Under a tank's base heater, which runs at 215 °C, the steel floor has to be kept cooler. This part lies on that floor. Four rubber pads of 36 mm diameter stand on the same floor on a 92 mm circle, at 45° to the axes, and carry a board whose underside is 10 mm up; the heater is 20 mm up. Four drain holes of 8 mm lie on a 270 mm circle and must stay open, as acid may leak down here and has to run off. Sixty a year are needed, with no load on them.

Leaks decide the material: a fibre mat would soak up acid and hold it against the floor. Closed-cell silicone sponge doesn't soak it up and stands the heat below the heater. Strong acid does attack it, so it has to be renewed after a leak.

I take 6 mm sheet. That leaves 4 mm under the board, so the mat never lifts it off the pads. The disc is 250 mm across and ends at 125 mm radius. The drain holes begin at 131 mm, which leaves a 6 mm strip of bare floor for liquid to reach them.

The pads pass through four holes of 37 mm, half a millimetre clear all round, so the mat can be laid first and shows where they go.

One thickness and plain circles suit laser cutting from sheet; at 60 a year a die would not pay.

The part in FreeCAD (millimetres):

```python
"""Floor insulation."""

import FreeCAD as App
import Part
from FreeCAD import Vector

PADS = 4
PAD_D = 36
PAD_CIRCLE = 92
MAT_D, MAT_T, MAT_PLAY = 250, 6, 1


def pad_places():
    first = Vector(PAD_CIRCLE / 2, 0, 0)
    return [
        App.Rotation(Vector(0, 0, 1), 45 + i * 360 / PADS).multVec(first)
        for i in range(PADS)
    ]


mat = Part.makeCylinder(MAT_D / 2, MAT_T)
holes = [
    Part.makeCylinder((PAD_D + MAT_PLAY) / 2, MAT_T + 2, place - Vector(0, 0, 1))
    for place in pad_places()
]

result = mat.cut(holes)
Part.show(result)
```
